- One of two 900 mm side rails of a hand-pushed camera slider; 600 a year.
- Datum: mid height, and the vertical plane through the raceways' centres.
- It takes either 6 mm rods centred 21.5 mm above and below, or strips 5.5 wide and 5 high with rolling faces at ±19.5. One rail must serve both.
- Rollers, 24 × 11 mm, run between them; their studs end 7 mm outward. Accessory screws may reach in to 8 mm outward.
- End-block tongues, 40.8 mm high, seat 10.5 mm outward. Two M8 countersunk screws hold each end, 17.5 and 42.5 mm from it.
- The carriage's side is 9 mm inward, its deck 32 mm up. The rail's top is to be flush.
- Brake pads press up at +20.5, from 3.7 to 7.7 mm inward.
- Loads: 139 N at mid-span with under 0.5 mm of sag; 1.1 kN on one roller.
- 3/8-16 threads along the side, M5 on top, a 180 × 55 × 1 mm name plate. Outdoor use.

A channel encloses the rollers and is stiff for its weight: 64 × 26 mm gives about 430,000 mm⁴ and 0.06 mm of sag. At 600 a year I extrude it in 7075, then mill the channel and both seats in one set-up, so the raceways stay parallel.

The seats are 6.02 mm wide and 4 mm deep. Rods and strips rest on the same floors, and 7.5 mm of lip remains behind them. With 1.1 kN spread over some 40 mm, the 11.5 mm lip sees about 13 MPa at its root.

The 7.5 mm web gives a 3/8-16 thread between four and five turns, which is why I want the strong alloy. The outer face lies 18 mm outward of the raceways' centres, so a screw that enters by 10 mm ends 1 mm short of the studs. The pads' land stays free of holes. The name plate lies in a recess 1 mm deep, and two shallow flutes run along the outer face.

CAD program (CadQuery, mm):

```python
"""Rail."""

from math import cos, radians, sin, tan
import cadquery as cq

UNC38 = 9.525  # 3/8-16 UNC, the tripod and stand thread of ISO 1222
PITCH = {3: 0.5, 4: 0.7, 5: 0.8, 6: 1.0, 8: 1.25, UNC38: 25.4 / 16, 12: 1.0}
TAP_DRILL = {3: 2.5, 4: 3.3, 5: 4.2, 6: 5.0, 8: 6.8, UNC38: 8.0, 12: 11.0}
CLEARANCE = {3: 3.4, 6: 6.6, 8: 9.0}
CSK_HEAD = 2.24  # head of ISO 10642, in diameters
DRILL_POINT = 140
TOP_THREAD = 6.5
LEAD_IN = 0.3  # chamfer at the mouth of a fitted bore
RAIL_L, RAIL_H, RAIL_W = 900, 64, 26
WEB, LIP = 7.5, 11.5
RAIL_CHAMFER, LIP_CHAMFER, WEB_FILLET = 1, 0.3, 1
FLUTE_Z, FLUTE_W, FLUTE_DEPTH = 13, 10, 1  # either side of mid height
TOP_HOLE_Y, TOP_HOLES = 6, 20
TOP_LINES, LINE_DEPTH = (TOP_HOLE_Y, 13), 0.4
HOLE_PITCH = 25
SIDE_GROUP_X, SIDE_HOLES = 200, 4
ROSETTE_X, ROSETTE_R, ROSETTE_HOLES = 368, 17, 8
SIDE_SCREW_X, SIDE_SCREW_SINK = (407.5, 432.5), 0.9
NAME_L, NAME_H = 180, 55
NAME_T, NAME_PLAY = 1, 0.3  # thickness, and the play round the plate in its recess
NAME_R = 2  # corner radius
ROD_D = 6
ROD_IN = 8
ROD_SUNK = 1
SEAT_W = ROD_D + 0.02  # milled with the channel in one set-up; its floor and flanks place the rod, and epoxy fills its corners
MID = RAIL_H / 2
ROD_Z = (LIP - ROD_SUNK, RAIL_H - LIP + ROD_SUNK)
SIDES = (-1, 1)


def polar(r, angle):
    return r * cos(radians(angle)), r * sin(radians(angle))


def row(count, centre=0):
    return [centre + (i - (count - 1) / 2) * HOLE_PITCH for i in range(count)]


def point_length(d):
    return d / 2 / tan(radians(DRILL_POINT / 2))


def drill_depth(d, thread):
    """Depth at full diameter of the tap drill under a blind thread."""
    return round(thread + 1.6 * PITCH[d], 1)


RAIL_UNC_HOLES = sorted([(s * x, MID) for s in SIDES for x in (*row(SIDE_HOLES, SIDE_GROUP_X), ROSETTE_X)])
ROSETTE = [(s * ROSETTE_X + u, MID + v) for s in SIDES for u, v in (polar(ROSETTE_R, 360 * k / ROSETTE_HOLES) for k in range(ROSETTE_HOLES))]
RAIL_SCREW_HOLES = sorted([(s * x, MID) for s in SIDES for x in SIDE_SCREW_X])


def tapped_hole(d, thread):
    """A blind thread at its major diameter, and the tap drill's hole under it."""
    core, deep = TAP_DRILL[d], drill_depth(d, thread)
    return (
        cq.Workplane("XZ")
        .polyline([(0, 1), (d / 2, 1), (d / 2, -thread), (core / 2, -thread), (core / 2, -deep), (0, -deep - point_length(core))])
        .close()
        .revolve(360, (0, 0), (0, 1))
        .val()
    )


def rail_section():
    """The extrusion, across from its outer face and up from its foot."""
    near, far, c = MID - FLUTE_Z - FLUTE_W / 2, MID - FLUTE_Z + FLUTE_W / 2, RAIL_CHAMFER
    lines = [p for y in TOP_LINES for p in ((y - 2 * LINE_DEPTH, 0), (y, LINE_DEPTH), (y + 2 * LINE_DEPTH, 0))]
    half = [(0, far), (FLUTE_DEPTH, far - FLUTE_DEPTH), (FLUTE_DEPTH, near + FLUTE_DEPTH), (0, near), (0, c), (c, 0), *lines, (RAIL_W - c, 0),
            (RAIL_W, c), (RAIL_W, LIP - LIP_CHAMFER), (RAIL_W - LIP_CHAMFER, LIP), (WEB, LIP)]
    return half + [(y, RAIL_H - z) for y, z in reversed(half)]


side = cq.Workplane("XZ")
end = cq.Workplane("YZ", origin=(-RAIL_L / 2, 0, 0))

rail = (
    end.polyline(rail_section())
    .close()
    .extrude(RAIL_L)
    .edges("|X")
    .filter(lambda e: abs(e.Center().y - WEB) < 1e-6)
    .fillet(WEB_FILLET)
)

rod_seats = (
    cq.Workplane("YZ", origin=(-RAIL_L / 2, 0, 0))
    .pushPoints([(RAIL_W - ROD_IN, z) for z in ROD_Z])
    .rect(SEAT_W, ROD_D)
    .extrude(RAIL_L)
)
name_recess = (
    cq.Workplane("XZ", origin=(0, 0, MID))
    .rect(NAME_L + 2 * NAME_PLAY, NAME_H + 2 * NAME_PLAY)
    .extrude(-NAME_T)
    .edges("|Y")
    .fillet(NAME_R + NAME_PLAY)
)
rail = rail.cut(rod_seats).cut(name_recess)

rail = (
    rail.copyWorkplane(side)
    .pushPoints(RAIL_UNC_HOLES)
    .hole(UNC38, WEB)
    .edges("%CIRCLE")
    .filter(lambda e: abs(e.radius() - UNC38 / 2) < 1e-6)
    .chamfer(LEAD_IN)
)
rail = rail.copyWorkplane(side).pushPoints(ROSETTE).hole(5, WEB)
rail = (
    rail.copyWorkplane(side)
    .pushPoints(RAIL_SCREW_HOLES)
    .cskHole(CLEARANCE[8], CSK_HEAD * 8 + 2 * SIDE_SCREW_SINK, 90, WEB)
)

top_hole = tapped_hole(5, TOP_THREAD)
top_holes = (
    cq.Workplane("XY")
    .pushPoints([(x, TOP_HOLE_Y, RAIL_H) for x in row(TOP_HOLES)])
    .eachpoint(lambda loc: top_hole.moved(loc), True)
)
rail = rail.cut(top_holes)

result = rail
```
